Base plate of a robot's gripper, fixed under a block on the wrist. Datum: the block's front dowel; x forward, y left.

1. The block has 2.5 mm dowels at x = 0 and −7.5, standing 1.8 mm proud, and M2.5 threads at (−3, ±2.6). Dowel spacing varies by 0.06 mm; the hand must not turn on the block.
2. A servo hangs beneath, axis at (19.5, 14.25), tail toward −y. M2 holes: x = 8 and 31, y = 7.35 and −5.95. Its 20 mm horn and a band 17.6 mm wide, back to y = −7.55, come up through the plate.
3. A geared crank on the horn meshes with one at (19.5, −14.25). Guide links turn at (39.5, ±4.75). These three pivots stand on posts held by M3 screws through the plate.
4. The hand holds 200 g at x = 81.5.
5. 400 a year.

Two round holes on two dowels would jam when the spacing is off. I give the front dowel a 2.53 mm hole and the rear one a slot, 3 × 2.55 mm, that points at it. The slot accepts 0.25 mm either way and still stops the hand from turning. Both are milled in one set-up, because a laser-cut edge is not accurate enough for them.

Everything else is a flat outline, laser-cut from 2 mm aluminium and anodised black. At 2 mm the dowels, 1.8 mm proud, stay below the far face.

The weakest section is across the servo's opening, where 10.9 mm of metal is left beside horn, band and idle post. The load gives 2 N × 62 mm = 124 N·mm there. Over 10.9 × 2² / 6 = 7.3 mm³ that is 17 MPa.

The posts' holes are 3.4 mm, so the idle crank's post can be shifted a little to set the mesh before it is tightened. Two ears at the rear have a 2.9 mm hole each.

CAD program (CadQuery, mm):

```python
"""Gripper plate. Carries the servo beneath it, and three pivots on top. The idle post's play in its hole sets the cranks' mesh.
The origin lies 66.5 behind the front dowel's axis, and 3.5 above the plate's top face."""

import math
import cadquery as cq

M2_FREE, M25_FREE, M3_FREE = 2.4, 2.9, 3.4
SMALL = dict(band_half=8.8, band_end=21.8, holes=(6.9, 20.2), across=11.5)
HORN_ROOM = 10.5
BLOCK_H = 7
BLOCK_SCREW = (63.5, 2.6)
DOWELS = [(59, 0), (66.5, 0)]
DOWEL_SLIP = 2.53
DOWEL_SLOT = (3, 2.55)  # length and width: in the plate the front dowel has a round hole, and the rear one a milled slot that points at it
PALM_START, PALM_NECK = 56, 6  # the plate's end under the block
PALM_EAR, PALM_EAR_R = (63, 13.4), 4.5
PALM_T, PALM_TOP = 2, -BLOCK_H / 2
MODULE = 1.5
TEETH = 19
CRANK_PIVOT, GUIDE_PIVOT = (86, MODULE * TEETH / 2), (106, 4.75)


def outline(*points):
    """A closed outline through the points. A third number rounds that corner."""
    corners = []
    for before, here, after in zip(points[-1:] + points[:-1], points, points[1:] + points[:1]):
        at = cq.Vector(*here[:2])
        if len(here) == 2:
            corners.append([at])
            continue
        back, on = (cq.Vector(*before[:2]) - at).normalized(), (cq.Vector(*after[:2]) - at).normalized()
        half = back.getAngle(on) / 2
        run, sag = here[2] / math.tan(half), here[2] / math.sin(half) - here[2]
        corners.append([at + back * run, at + (back + on).normalized() * sag, at + on * run])
    end = corners[0][0]
    path = cq.Workplane("XY").moveTo(end.x, end.y)
    for corner in corners:
        if (corner[0] - end).Length > 1e-6:
            path = path.lineTo(corner[0].x, corner[0].y)
        if len(corner) == 3:
            path = path.threePointArc(corner[1], corner[2])
        end = corner[-1]
    return path.close()


def mirrored_y(points):
    """The points, and their images in y = 0 on the way back."""
    return [*points, *((p[0], -p[1], *p[2:]) for p in reversed(points))]


def case_holes(servo):
    return [(along, side * servo["across"]) for along in servo["holes"] for side in (-1, 1)]


def servo_window(servo, half, hole=M2_FREE):
    """What a plate leaves open on a servo's face: horn, raised band and four screws."""
    band = outline(*mirrored_y([(0, half), (servo["band_end"] + 0.4, half, 0.6)])).extrude(PALM_T)
    screws = cq.Workplane("XY").pushPoints(case_holes(servo)).circle(hole / 2).extrude(PALM_T)
    return cq.Workplane("XY").circle(HORN_ROOM).extrude(PALM_T).union(band).union(screws)


(x, y), r = PALM_EAR, PALM_EAR_R
root = [(x - r, -y - r, r), (x - r, -PALM_NECK, 0.8), (PALM_START, -PALM_NECK, 1.5), (PALM_START, PALM_NECK, 1.5), (x - r, PALM_NECK, 0.8), (x - r, y + r, r)]
plate = (
    outline(*root, (66, y + r, 3), (77, 27.5, 6), (95, 27.5, 6), (101, 19, 4), (101, 10, 1), (110.5, 8.8, 4), (110.5, -8.8, 4),
            (101, -10, 1), (91, -19.5, 4), (81, -19.5, 4), (75, -12.5, 1), (x + r, -12.5, 0.8), (x + r, -y - r, r))
    .extrude(PALM_T)
    .translate((0, 0, PALM_TOP - PALM_T))
)
window = (
    servo_window(SMALL, SMALL["band_half"] + 0.3, M2_FREE - 0.2)
    .rotate((0, 0, 0), (0, 0, 1), -90)
    .translate((*CRANK_PIVOT, PALM_TOP - PALM_T))
)

result = (
    plate.cut(window)
    .faces(">Z").workplane(origin=(0, 0, 0))
    .pushPoints([BLOCK_SCREW, (BLOCK_SCREW[0], -BLOCK_SCREW[1]), (x, y), (x, -y)])
    .hole(M25_FREE)
    .pushPoints([DOWELS[0]])
    .slot2D(*DOWEL_SLOT)
    .cutBlind(-PALM_T)
    .pushPoints([DOWELS[1]])
    .hole(DOWEL_SLIP)
    .pushPoints([GUIDE_PIVOT, (GUIDE_PIVOT[0], -GUIDE_PIVOT[1]), (CRANK_PIVOT[0], -CRANK_PIVOT[1])])
    .hole(M3_FREE)
)
```
